A refillable water canister, dropped from a drone for practice, needs a tail that keeps it nose down and covers its filler. Heights are from the top of the canister's neck, down as negative.

- Neck: 76.5 mm across. At -54 mm it runs into a cone that widens to 256 mm across at -163 mm.
- Filler plug: its rubber flange, 34 mm across and 2.4 mm thick, lies on the neck. The tail should press it down.
- Rubber-mounted M5 nuts in the neck at -31 mm, at 45, 135 and 225 degrees.
- The canister drops through a guide 260.8 mm wide, which the tail must pass at any angle.
- Four fins, to match the service round.
- It is removed for each filling and meets hard ground often.
- 120 a year.

Repeated falls call for a tough plastic, so the tail is moulded in polycarbonate as one cap with four fins.

The fins reach a radius of 126 mm and leave 4.4 mm to the guide. They run from 5 mm above the neck down to -146 mm, with their inner edges clear of the cone. This gives long fins without a taller canister.

The mould parts at the cap's rim, at -52 mm. The fins are 4.5 mm thick there and thin out by 0.6 degrees a side both ways, to 3.3 mm at the top and about 2.5 mm at the bottom. The cap has a 3 mm wall and 1 degree of draft. Radii of 2 mm ease the fins' roots on the cap, where a blow would start a crack. They stop at the rim: a fin that ran on below it from the rim's underside would meet that in sharp corners, just where a sideways blow on its lower tip strains the root most, and polycarbonate cracks easily from a notch. So below the rim each fin starts just over 2 mm outside the cap, clear of these radii, and its inner edge curves down out of the rim's plane with a 2 mm radius of its own.

The cap's ceiling sits 2 mm over the neck and squeezes the plug's flange by 0.4 mm. The three 5.5 mm screw holes are drilled afterwards, so the mould needs no side cores.

The model, in FreeCAD:

```python
"""Canister tail, z up; the top of the canister's neck lies at z = 311."""

import math
import FreeCAD as App
import Part
from FreeCAD import Vector

CLEAR = {2.5: 2.9, 3: 3.4, 4: 4.5, 5: 5.5, 6: 6.6}
TAIL_D, TAIL_Z, TAIL_WALL = 86, (259, 316), 3
CAP_DRAFT, FIN_DRAFT, FIN_ROOT_R = 1, 0.6, 2
FINS = 4
FIN_R = 126
FIN_T = 4.5
FIN_TIP_Z = 163
TAIL_SCREW_Z = 280

X, Z = Vector(1, 0, 0), Vector(0, 0, 1)


def polar(r, angle):
    return r * math.cos(math.radians(angle)), r * math.sin(math.radians(angle))


def bore(point, out, d, depth):
    """A hole into the piece from a point on its face; out points out of the face."""
    return Part.makeCylinder(d / 2, depth, point, -out)


def near(shapes, *points, within=0.5):
    return [s for s in shapes if any((s.CenterOfMass - Vector(*p)).Length < within for p in points)]


def drafted_cone(r, z, top):
    """A round boss from z up to top, drafted from its foot."""
    height = top - z
    return Part.makeCone(r, r - height * math.tan(math.radians(CAP_DRAFT)), height, Vector(0, 0, z))


def drafted_fin(z, height, turn):
    """A fin blank along x, drafted from its root at z; turn is 90 for up, -90 for down."""
    inset = height * math.tan(math.radians(FIN_DRAFT))
    half = FIN_T / 2
    blank = Part.makeWedge(0, 0, -half, inset - half, inset,
                           FIN_R, height, half, half - inset, FIN_R - inset)
    return blank.rotated(Vector(), X, turn).translated(Vector(0, 0, z))


def side_slab(points, corner, radius):
    """A side view in x and z, as a slab wider than the fin, with one corner rounded."""
    outline = [Vector(x, -FIN_T, z) for x, z in points]
    face = Part.Face(Part.makePolygon(outline + outline[:1]))
    slab = face.extrude(Vector(0, 2 * FIN_T, 0))
    return slab.makeFillet(radius, near(slab.Edges, (corner[0], 0, corner[1])))


def around(shape):
    return [shape.rotated(Vector(), Z, 360 * k / FINS) for k in range(FINS)]


CAP_CEILING = TAIL_Z[1] - TAIL_WALL
TAIL_SCREWS = [(Vector(*polar(TAIL_D / 2, a), TAIL_SCREW_Z), Vector(*polar(1, a), 0)) for a in (45, 135, 225)]


def tail_moulding():
    """A cap with four fins; all is drafted from the cap's rim."""
    (rim, top), r, tip = TAIL_Z, TAIL_D / 2, FIN_TIP_Z + 2
    side = side_slab([(r - 1, rim), (FIN_R - 4, tip), (FIN_R, tip), (FIN_R, top), (r - 2.5, top)],
                     (FIN_R, top), 8)
    upper = drafted_fin(rim, top - rim, 90).common(side)
    lower = drafted_fin(rim, rim - tip, -90).common(side)

    # below the rim the fin starts clear of the root radii
    corner = (r + 2 * FIN_ROOT_R, rim + 0.02)  # a hair over the rim, so that the curve crosses its plane
    room = side_slab([(0, tip), (r + 3 * FIN_ROOT_R, tip), corner, (0, corner[1])], corner, FIN_ROOT_R)
    lower = lower.cut(room)

    tail = drafted_cone(r, rim, top)
    tail = tail.multiFuse(around(upper)).removeSplitter()
    roots = near(tail.Edges, *[(*polar(r, 360 * k / FINS), (rim + top) / 2) for k in range(FINS)], within=FIN_T)
    tail = tail.makeFillet(FIN_ROOT_R, roots)
    tail = tail.multiFuse(around(lower)).removeSplitter()

    hollow = drafted_cone(r - TAIL_WALL, rim, CAP_CEILING)
    hollow = hollow.makeFillet(TAIL_WALL / 2, near(hollow.Edges, (0, 0, CAP_CEILING)))
    return tail.cut(hollow)


tail = tail_moulding()
for point, out in TAIL_SCREWS:
    tail = tail.cut(bore(point, out, CLEAR[5], 2 * TAIL_WALL))

result = tail
Part.show(result)
```
